Two sliding jaws sit end to end across a parallel gripper, moved by a wedge between them. Design one jaw; 1,600 are needed a year. Datum: the jaw's axis at the gripper's middle, closed; y outwards, x towards the fingers, in mm.

- Guide in the housing: channel 21.5 x 18.5, with three grooves in each wall at pitch 6.5, 15° flanks that are 4 apart at z ±9 before coating, 26 over the grooves. The teeth between them have 0.5 chamfers. It ends at y 43 and is hard anodised (0.025 thick, half of it growing outward) and greased.
- Wedge: T head 14 wide and 4.5 thick on a 7 neck 5 long, with the wedge's 14 wide middle behind it, along a ramp at 40° to x that nears the middle towards the fingers and crosses the axis at y 14.45. It pulls with up to 670 N per jaw along x, which is up to 1,050 N square to the ramp, and moves the jaw 10 outwards.
- A round shaft end bolts on at y 43.5: M6 on the axis, 10 mm sleeve, 3 mm dowel at x 7.5, z 6.
- Grip: 405 N along y, 68.5 ahead of the axis.
- The other jaw is the same piece, turned half round x.

405 N at 68.5 mm tips the jaw with 27.7 N·m, so it needs length and flank area. It runs from y 1 to 43.5, which leaves 2 mm between the closed jaws. Open, 32 mm is still guided. Six flanks of about 3 mm then see roughly 10 MPa.

Only the flanks are fitted, to 0.03 mm each after the housing is coated. All other faces clear by 0.25 mm, so nothing else fights the guide. The inner end is chamfered to lead the ribs in.

The T slot follows the ramp, with 0.04 mm on its working faces and 0.2 mm on those that carry nothing, save for 0.7 mm on each side of the neck, where the lips must clear its radii. It leaves 1.8 mm of core beside the head between the ribs, and this wall carries the wedge's pull.

16MnCr5 gives a hard skin over a tough core there. The jaw is milled and case-hardened, its ribs are ground and the slot is jig-ground.

CAD program (CadQuery, mm):

```python
"""Base jaw. Origin: the jaw's axis at the gripper's middle, jaws closed."""

from math import cos, radians, sin, tan
import cadquery as cq

PITCH = {2: 0.4, 3: 0.5, 4: 0.7, 5: 0.8, 6: 1.0}
SLEEVE_D = 10
DOWEL_SEAT = 5
EDGE, LEAD_IN = 0.5, 0.3  # chamfers on outer edges and shaft ends; in seats and dowel holes
ANODISE = 0.025
JAW_X = 68
RAMP = 40  # from x
SLOPE = tan(radians(RAMP))
WEDGE_X = 56
WEDGE_H = 18.5
WEDGE_W = 14
WEDGE_NOSE = 9
HOOK_T = 4.5
HOOK_GROOVE = 5
LIP_GAP = 8.4
HOOK_R = 0.5
RAMP_PLAY, HOOK_PLAY = 0.04, 0.2  # on the ground ramps; on the faces that carry nothing
CORE_W, RIB_H, RIB_ROOT, RIB_PITCH, RIB_R, FLANK = 18, 3.75, 4, 6.5, 1, 15
RIBS = (-RIB_PITCH, 0, RIB_PITCH)
JAW_H, JAW_IN, JAW_OUT = 21, 1, 43.5
FLANK_FIT = 0.03
FLANK_PLAY = FLANK_FIT + ANODISE / 2 / cos(radians(FLANK))
JAW_SLEEVE_SEAT, JAW_THREAD, JAW_DOWEL, JAW_DOWEL_D = 2.7, 15, (7.5, 6), 3


def core_depth(m, thread):
    """A blind thread is drilled three pitches deeper."""
    return thread + 3 * PITCH[m]


def tapped(body, m, thread):
    """A tapped hole at the origin of the body's workplane."""
    body = body.pushPoints([(0, 0)]).hole(m, thread)
    return body.pushPoints([(0, 0)]).hole(m - PITCH[m], core_depth(m, thread))


def rib_half_width(z, play=0):
    return RIB_ROOT / 2 - (z - CORE_W / 2) * tan(radians(FLANK)) - play


def guide_section(half, core, flank):
    """Corners (x from the jaw's axis, z, radius) of a core with three ribs a side; flank: half a rib, from root to crest."""
    rib = [(-x, z, r) for x, z, r in flank] + flank[::-1]
    side = [(-half, core, 0), *[(at + x, z, r) for at in RIBS for x, z, r in rib], (half, core, 0)]
    return [(x, -z, r) for x, z, r in side] + side[::-1]


def ramp_y(x):
    """The y of the ramp, jaws closed, at x from the gripper's base (the jaw's axis is at JAW_X)."""
    return WEDGE_NOSE + (WEDGE_X + WEDGE_H - x) * SLOPE


def t_slot():
    """Corners (depth under the ramp, z, radius): room for the hook's head, the gap between the lips, room for the wedge's middle."""
    head, gap, pull, lip = WEDGE_W / 2 + HOOK_PLAY, LIP_GAP / 2, HOOK_T + RAMP_PLAY, HOOK_T + HOOK_GROOVE - HOOK_PLAY
    side = [(-RAMP_PLAY, head, HOOK_R), (pull, head, HOOK_R), (pull, gap, 0), (lip, gap, 0), (lip, head, HOOK_R), (JAW_H, head, 0)]
    return [(u, -z, r) for u, z, r in side] + side[::-1]


def rounded_polygon(corners):
    points = [(x, y) for x, y, _ in corners]
    face = cq.Sketch().polygon(points + points[:1])
    for x, y, r in corners:
        if r:
            face = face.vertices(cq.selectors.NearestToPointSelector((x, y, 0))).fillet(r).reset()
    return face


JAW_CORE, JAW_TIP = CORE_W / 2, CORE_W / 2 + RIB_H
JAW_SECTION = guide_section(JAW_H / 2, JAW_CORE, [(rib_half_width(z, FLANK_PLAY), z, r) for z, r in ((JAW_CORE, RIB_R), (JAW_TIP, 0))])

jaw = (
    cq.Workplane("XZ", origin=(0, JAW_OUT, 0))
    .placeSketch(rounded_polygon(JAW_SECTION))
    .extrude(JAW_OUT - JAW_IN)
    .faces("<Y")
    .edges()
    .chamfer(EDGE)  # leads the ribs into the guide
)

# the T slot runs along the ramp
s, c = sin(radians(RAMP)), cos(radians(RAMP))
slot = (
    cq.Workplane(cq.Plane(origin=(0, ramp_y(JAW_X), 0), xDir=(-s, -c, 0), normal=(-c, s, 0)))
    .placeSketch(rounded_polygon(t_slot()))
    .extrude(JAW_H, both=True)
)
jaw = jaw.cut(slot)

# the outer face; its coordinates are z and x
jaw = jaw.copyWorkplane(cq.Workplane("ZX", origin=(0, JAW_OUT, 0)))
jaw = tapped(jaw, 6, JAW_THREAD)
jaw = jaw.pushPoints([(0, 0)]).cskHole(SLEEVE_D, SLEEVE_D + 2 * LEAD_IN, 90, JAW_SLEEVE_SEAT)
jaw = jaw.pushPoints([JAW_DOWEL[::-1]]).cskHole(JAW_DOWEL_D, JAW_DOWEL_D + 2 * LEAD_IN, 90, DOWEL_SEAT)

result = jaw
```
